Four wheels carry a 900 kg gantry along floor rails at 133 mm/s, with up to 3,000 N on any one of them, through spatter and scale dust. The axle's centre is 75 mm above the rail's head, which has a flat 44 mm wide; separate side rollers do the guiding, but the truck may run 2 mm off the rail's centre. Each wheel turns on two 6205 bearings (25 × 52 × 15 mm) whose outer faces lie 25 mm either side of its middle, with a 32 mm spacer tube between their inner rings, and it dips through a floor slot 60 mm wide and 132 mm long; at 200 machines a year that makes 800.

With side rollers to guide the truck, the wheel needs no flange and can be a plain disc, 150 mm across and 50 mm wide. Its 2 mm edge chamfers leave 46 mm of flat tread. Run 2 mm off centre, it still bears on 43 mm of rail, at 0.418 × √(3,000 × 210,000 / (43 × 75)) = 185 MPa. That is low for C45; the tread is induction hardened because scale gets rolled between wheel and rail.

I turn it from a sawn slug. Tread and both bearing seats are ground in one holding, so the tread runs true to the bearings and the gantry doesn't rise and fall with each turn.

The load always points the same way while the outer rings turn, so a loose ring would creep. The seats are therefore 0.024 mm under 52 mm, for a press fit. Undercuts 0.3 mm deep let the grinding wheel reach the shoulders. Between them a 46 mm bore clears the spacer tube and leaves 3 mm of shoulder for each ring.

CAD program (CadQuery, mm):

```python
"""Wheel."""

import cadquery as cq

LEAD_IN, NOSE_R = 0.5, 0.8
WHEEL_D = 150
WHEEL_WIDTH = 50
B6205 = (25, 52, 15, 33.6)
WHEEL_SEAT = B6205[1] - 0.024
RELIEF_WIDTH, RELIEF_RAMP, RELIEF_DEPTH = 2.5, 1.1, 0.3  # undercut DIN 509 E 0.8 x 0.3

r, half, seat = WHEEL_D / 2, WHEEL_WIDTH / 2, WHEEL_SEAT / 2
floor = half - B6205[2]
relief = [
    (seat + RELIEF_DEPTH, floor),
    (seat + RELIEF_DEPTH, floor + RELIEF_WIDTH - RELIEF_RAMP),
    (seat, floor + RELIEF_WIDTH),
]
side = [
    (seat - 3, floor),
    *relief,
    (seat, half - LEAD_IN),
    (seat + LEAD_IN, half),
    (r - 2, half),
    (r, half - 2),
]
corners = side + [(u, -v) for u, v in reversed(side)]

# The bottom corners of both undercuts are rounded
relief_corners = cq.selectors.BoxSelector(
    (seat + RELIEF_DEPTH / 2, -floor - RELIEF_WIDTH, -1),
    (seat + 2 * RELIEF_DEPTH, floor + RELIEF_WIDTH, 1),
)
profile = (
    cq.Sketch()
    .polygon(corners + corners[:1])
    .vertices(relief_corners)
    .fillet(NOSE_R)
    .reset()
)

result = cq.Workplane("XZ").placeSketch(profile).revolve(360, (0, 0, 0), (0, 1, 0))
```
